The arm of a hand coffee grinder joins its knob to the shaft and lifts off for filling and packing. Heights run from the top of the shaft's 12 mm collar, on which the arm lies: a hexagon 5.95 mm across flats, 6.8 mm over its rounded corners and 6.5 mm tall rises from there, the lid, 57 mm across, ends 2 mm below, and 107 mm from the axis a pin with a 4 mm tail is riveted through the arm, clamping a 14 mm washer whose underside is 12.3 mm up. The hand pushes with 20 N, and a jammed bean can raise the torque to 4 N·m, which must not bed in the hexagon's seat; 40,000 a year, washed by hand.

The hexagon's seat decides the material. In 2.3 mm strip the pressure near the corners is about 4000 / (6 × ½ × 1.65 × 2.3 × 1.1) = 320 MPa if all flats share. Annealed 304 would yield, so I take quarter-hard strip. The hole is pierced, then shaved to 6.00 mm, which leaves 0.05 mm to slip on and off.

Pierce, notch, bend and cut-off all fit one progressive die. The arm stays flat for 14.5 mm from the axis, which keeps the bend away from the hexagon. It then turns up 29° round a 3 mm radius and eases back level round a 55 mm radius, 10 mm higher, so its top meets the washer.

In plan it is a leaf: about 12 mm wide at the hub, just under 19 mm near the middle, and a 16 mm round end that carries the whole washer. Beside the hexagon's corners about 2.7 mm of metal remains.

CAD program (CadQuery, mm):

```python
"""Crank arm."""

from math import cos, radians, sin
import cadquery as cq

arm_hole_af = 6  # shaved to a close slip fit on the shaft's tip
rivet_hole = 4.2
crank_r, arm_t, arm_end_r, arm_rise = 107, 2.3, 8, 10
bend_x, bend_angle, bend_up_r, bend_back_r = 14.5, 29, 3, 55
arm_widths = [(-arm_end_r, 11), (48, 20), (crank_r, 12.5)]  # place along the arm, width
arm_blend_r = 250


def arm_plan():
    """The arm's leaf-shaped outline, seen from above."""
    height = arm_rise + arm_t
    outline = [(x, -w / 2) for x, w in arm_widths] + [(x, w / 2) for x, w in reversed(arm_widths)]
    widest = arm_widths[1][0]
    hub_end = (
        cq.Workplane("XY")
        .circle(arm_end_r)
        .extrude(height)
        .union(cq.Workplane("XY").box(crank_r, 4 * arm_end_r, height, centered=(False, True, False)))
    )
    crank_end = cq.Workplane("XY").center(crank_r, 0).circle(arm_end_r).extrude(height)
    return (
        cq.Workplane("XY")
        .polyline(outline)
        .close()
        .extrude(height)
        .edges("|Z")
        .filter(lambda e: abs(e.Center().x - widest) < 1)
        .fillet(arm_blend_r)
        .intersect(hub_end)
        .union(crank_end)
        .edges("|Z")
        .filter(lambda e: crank_r - arm_end_r < e.Center().x < crank_r)
        .fillet(arm_end_r)
        .edges("|Z")
        .filter(lambda e: 1 - arm_end_r < e.Center().x < -1)
        .fillet(arm_t / 2)
    )


def arm_side():
    """The bent strip, seen from the side, wider and longer than the arm."""
    up, back, angle = bend_up_r + arm_t / 2, bend_back_r + arm_t / 2, radians(bend_angle)
    s, c = sin(angle), cos(angle)
    ramp = (arm_rise - (up + back) * (1 - c)) / s
    flat_x = bend_x + (up + back) * s + ramp * c
    up_z = arm_t + bend_up_r  # height of the first bend's centre
    back_z = arm_rise - bend_back_r  # height of the second bend's centre
    start, end = -arm_end_r - 1, crank_r + arm_end_r + 1

    def on_up(r):
        return (bend_x + r * s, up_z - r * c)

    def on_back(r):
        return (flat_x - r * s, back_z + r * c)

    return (
        cq.Workplane("XZ")
        .moveTo(start, 0)
        .lineTo(bend_x, 0)
        .tangentArcPoint(on_up(bend_up_r + arm_t), relative=False)
        .lineTo(*on_back(bend_back_r))
        .tangentArcPoint((flat_x, arm_rise), relative=False)
        .lineTo(end, arm_rise)
        .lineTo(end, arm_rise + arm_t)
        .lineTo(flat_x, arm_rise + arm_t)
        .tangentArcPoint(on_back(bend_back_r + arm_t), relative=False)
        .lineTo(*on_up(bend_up_r))
        .tangentArcPoint((bend_x, arm_t), relative=False)
        .lineTo(start, arm_t)
        .close()
        .extrude(2 * arm_end_r, both=True)
    )


shaft_hole = (
    cq.Workplane("XY")
    .transformed(rotate=(0, 0, 30))
    .polygon(6, arm_hole_af / cos(radians(30)))
    .extrude(arm_rise + arm_t)
)
crank_hole = cq.Workplane("XY").center(crank_r, 0).circle(rivet_hole / 2).extrude(arm_rise + arm_t)

arm = arm_side().intersect(arm_plan()).cut(shaft_hole).cut(crank_hole)

result = arm
```
